A hand lever outside a carriage's housing disengages the drive by turning an 8 mm shaft through 29°. Needed is the piece that joins lever and shaft, 200 a year. The shaft stands 23.1 mm out of the wall. Its last 13 mm has a flat, 3.2 mm from the axis, and the lever points square to the middle of that flat, 6.5 mm from the shaft's end. The lever is an 8 mm rod with an M8 thread at its foot. A welder in gloves pushes about 23 N on its ball, 73 mm from the shaft's axis: 17 N for the drive's detent and 6 N for its return spring, before friction. The joint must come apart from outside.

The lever itself can lock the joint. Its M8 thread runs through the wall into the bore, and its tip presses on the shaft's flat, so no pin or extra screw is needed. Unscrewing the lever frees the hub. Medium thread locker keeps the lever from working loose, and a 6 mm spanner on its flats still turns it out.

An outside diameter of 24 mm round the 8 mm bore leaves 8 mm of wall, one thread diameter of engagement. The load is small: 23 N × 73 mm = 1.7 N m.

The hub is 23 mm long, with the thread 16 mm from its inner face. Set 0.6 mm off the wall, it covers the shaft's end by 0.5 mm. It is turned and reamed from free-cutting steel, tapped in a jig and blackened. The outer edges have 1 mm chamfers for gloved hands.

CAD program (OpenSCAD, mm):

```openscad
// Release hub. It is locked on its shaft by the tip of its lever.
//
// Z = 0 is its inner face, 0.6 mm off the wall; it runs outward to Z = -23, and the lever points along +X.

$fn = 96;
eps = 0.01;

LEAD_IN = 0.4;
HUB_D = 24;
LEVER_D = 8;
CRANK_FLAT = 3.2;
LEVER_DEPTH = HUB_D / 2 - CRANK_FLAT + 0.2;
RELEASE_HUB_L = 23;
RELEASE_HUB_LEVER = 16;
BORE_D = 8;
CHAMFER = 1;

// Turned body with its outer corners chamfered and a lead-in at both mouths of its bore.
module body() {
    r = HUB_D / 2;
    bore_r = BORE_D / 2;
    rotate_extrude()
        polygon([
            [r - CHAMFER, -RELEASE_HUB_L],
            [r, -RELEASE_HUB_L + CHAMFER],
            [r, -CHAMFER],
            [r - CHAMFER, 0],
            [bore_r + LEAD_IN, 0],
            [bore_r, -LEAD_IN],
            [bore_r, -RELEASE_HUB_L + LEAD_IN],
            [bore_r + LEAD_IN, -RELEASE_HUB_L]
        ]);
}

// Lever hole, from the rim inward to its flat floor.
module lever_hole() {
    translate([HUB_D / 2 - LEVER_DEPTH, 0, -RELEASE_HUB_LEVER])
        rotate([0, 90, 0])
            cylinder(d = LEVER_D, h = LEVER_DEPTH + eps);
}

difference() {
    body();
    lever_hole();
}
```
